One corner of a robotic hand's top bay needs a spacer that also screens a gear from sleeves and loose cables.

Datum: stack axis, z = 0 on the lower frame's top. The upper plate's underside is at z = 69.5. An M3 tie rod at (45, −45) clamps the spacer between them. The frame has a round seat there, 13.1 mm across and 1.5 deep; the plate has a spigot 9.9 mm across and 4 long. The frame's edge is a 75 mm radius, and it has a 3.2 mm hole at (32.2, −60.5).

The gear is 27.2 mm across. Its axis runs along y at x = 28.2, z = 31, and its outer end is at y = −18. The side toward −y needs most of the cover. A screwdriver must still reach the M3 screw on the gear's axis from outside.

Indoor use; we build five a year.

A tube and a curved guard in one piece suit printing, and five a year justify nothing else. I use ABS, printed upright and solid, because the tube carries the tie rod's clamping force.

The tube is 14 mm across with a 10.3 mm bore, which leaves 0.2 mm a side round the spigot. A 12.7 mm end drops into the frame's seat.

The guard is a 4 mm wall that follows the frame's edge through 30° from the tube. It is 43 mm high, so it covers the gear except for the top 1.6 mm and a narrow strip at the far side. Its foot thickens to 7 mm and takes one thread-forming screw through the frame's hole, which stops the wing from turning about the rod. The free upper corner is rounded to 8 mm.

A 5.5 mm hole on the gear's axis lets the driver in. A 2 mm hole lies beside it.

The model, in build123d:

```python
"""Wing spacer. The top bay's printed spacer, with a wing that shields the servo gear; origin on the stack's axis."""

import math
from build123d import *

PLATE_D = 150
PLATE_T = 3.5
ROD_SQUARE = 90
TOP_BAY = 73
TUBE_D = 12.7
TUBE_WALL = 1.2
TUBE_SEAT = 1.5  # depth
PILOT = 2.3  # for 2.9 mm thread-forming screws
SHAFT_H = 31
MODULE = 0.8
TEETH = 32
CENTRES = MODULE * TEETH
PAIR_X = -23
LONE_X = PAIR_X + CENTRES
SERVO_X = LONE_X + CENTRES
WING_TUBE_D = 14
WING_R = (66.5, 70.5)
WING_ARC = 30
WING_H = 43
WING_FOOT = (65, 72, 7)
WING_SCREW_AT = (68.5, -62)  # radius, angle
RODS = [(x * ROD_SQUARE / 2, y * ROD_SQUARE / 2) for x, y in ((1, -1), (1, 1), (-1, 1), (-1, -1))]
WING_SCREW = tuple(WING_SCREW_AT[0] * f(math.radians(WING_SCREW_AT[1])) for f in (math.cos, math.sin))
LOW = (Align.CENTER, Align.CENTER, Align.MIN)
HIGH = (Align.CENTER, Align.CENTER, Align.MAX)

with BuildPart() as part:
    for inner, outer, height in ((*WING_R, WING_H), WING_FOOT):
        with BuildSketch(Plane.XZ.rotated((0, 0, -45))):
            with Locations((inner, 0)):
                Rectangle(outer - inner, height, align=Align.MIN)
        revolve(axis=-Axis.Z, revolution_arc=WING_ARC)
    fillet(part.edges().group_by(Axis.Z)[-1].sort_by(Axis.X)[0], 8)
    fillet(part.edges().filter_by(Axis.Z).filter_by(lambda e: e.length < WING_H / 2 and e.center().Z < WING_FOOT[2]).sort_by(Axis.X)[:2], 1.4)
    with Locations(RODS[0]):
        Cylinder(WING_TUBE_D / 2, TOP_BAY - PLATE_T, align=LOW)
        Cylinder(TUBE_D / 2, TUBE_SEAT, align=HIGH)
        Hole(TUBE_D / 2 - TUBE_WALL, TOP_BAY)
    with BuildSketch(Plane.XZ.offset(PLATE_D / 2)):  # a driver reaches the servo gear's screw through the larger hole
        with Locations((SERVO_X, SHAFT_H)):
            Circle(2.75)
        with Locations((SERVO_X - 6, SHAFT_H)):
            Circle(1)
    extrude(amount=-WING_H / 2, mode=Mode.SUBTRACT)
    with Locations(WING_SCREW):
        Hole(PILOT / 2, WING_FOOT[2])

result = part.part
```
